- Grip at the end of a valve's handle: fingers pull it 5 mm against a spring, then swing it a quarter turn.
- Datum: the shoulder on the steel rod that it seats against, 9.9 mm across with a 0.3 mm chamfer.
- Beyond the shoulder the rod has an M8 thread, ending at 19.3 mm; the first 2.5 mm is relieved to 6.2 mm.
- The grip's centre belongs 14 mm beyond the shoulder.
- Clamps on the pipe underneath may reach up to 21 mm below the rod's axis.
- Loads: 32 N of pull; up to 150 N sideways or down.
- The rod conducts heat from a valve at up to 150 °C, for some hours during a bake.
- It must not work loose. 3,000 a year.

Heat comes up the rod, so I want a plastic that does not soften and feels cooler than steel. Melamine, compression moulded, does this for the hours of a bake; it is not meant to live at 150 °C. Cooler than steel is not safe to touch: in a bake the ball itself can reach 150 °C and burns bare fingers, so work it with a heat-proof glove or let it cool first.

A 30 mm ball gives the same grip from every side and stays 6 mm above the clamps. It parts at the equator, where the flash is easy to tumble off. A flat 14 mm from the centre leaves a face about 10.8 mm across, which seats on the rod's shoulder. Side loads then go into that face as well as the thread.

The M8 hole is 20 mm deep, 0.7 mm more than the rod needs, so the shoulder always seats first. It leaves 9 mm of plastic over its end. The thread is moulded on an unscrewing core and set with thread lock.

The model, in build123d:

```python
"""Knob. Centre at the origin, thread opening toward -z."""

from build123d import *

BALL_D = 30
BALL_FLAT = 14
THREAD_D = 8
KNOB_HOLE = 20
UP = (Align.CENTER, Align.CENTER, Align.MIN)

with BuildPart() as knob:
    Sphere(BALL_D / 2)
    split(bisect_by=Plane.XY.offset(-BALL_FLAT))
    with Locations((0, 0, -BALL_FLAT)):
        Cylinder(THREAD_D / 2, KNOB_HOLE, align=UP, mode=Mode.SUBTRACT)

result = knob.part
```
